We need a post that carries a bicycle spoke across the front of a tension meter. Two stand 102 mm apart on each meter, so 6,000 a year.

Take the front face of the body plate as datum. The plate is 3 mm aluminium with a 5 mm hole, countersunk at 90° to 6.2 mm on its back. 

The spoke is round, 1.5 to 2.3 mm, or a blade up to 4.8 mm wide standing along the post. It presses sideways with up to 45 N, at most 11 mm above the datum. Between the posts it crosses a nut 3.5 mm high, which it must clear. It must not rub the soft plate either. Expect wet hands and oil.

The post is turned from stainless 304, which resists sweat and upsets without splitting. Its 5 mm shank is riveted into the countersink and stands only 0.1 mm proud.

A 13 mm collar backs the riveting blow and spreads the load on the aluminium. It is 4.5 mm high, so the spoke passes 1 mm above the nut. Above it a 7 mm pin rises 6.5 mm. With its 0.3 mm end chamfer, that leaves 6.2 mm of straight face for a 4.8 mm blade.

At the pin's very end, 45 N x 11 mm gives 495 N mm. The 5 mm shank alone would see 40 MPa from that.

CAD program (OpenSCAD, mm):

```openscad
// Fixed post.

$fn = 96;

PLATE = 3;
EDGE = 0.3;
RIVET_LIP = 0.6;
RIVET_PROUD = 0.1;
FIXED_D = 7;
COLLAR_D = 13;
COLLAR_H = 4.5;
POST_H = 11;
POST_HOLE = 5;

// A solid about z from its corners [diameter, z].
module turned(profile) {
    points = concat(
        [[0, profile[0][1]]],
        [for (p = profile) [p[0] / 2, p[1]]],
        [[0, profile[len(profile) - 1][1]]]
    );
    rotate_extrude() polygon(points);
}

// A shank under a shoulder at z = 0, upset to fill the plate's hole and countersink.
function rivet(hole) =
    let (head = hole + 2 * RIVET_LIP)
    [[head, -PLATE - RIVET_PROUD], [head, -PLATE], [hole, RIVET_LIP - PLATE], [hole, 0]];

// A chamfered top end.
function end(d, z) = [[d, z - EDGE], [d - 2 * EDGE, z]];

turned(concat(
    rivet(POST_HOLE),
    [[COLLAR_D, 0]],
    end(COLLAR_D, COLLAR_H),
    [[FIXED_D, COLLAR_H]],
    end(FIXED_D, POST_H)
));
```
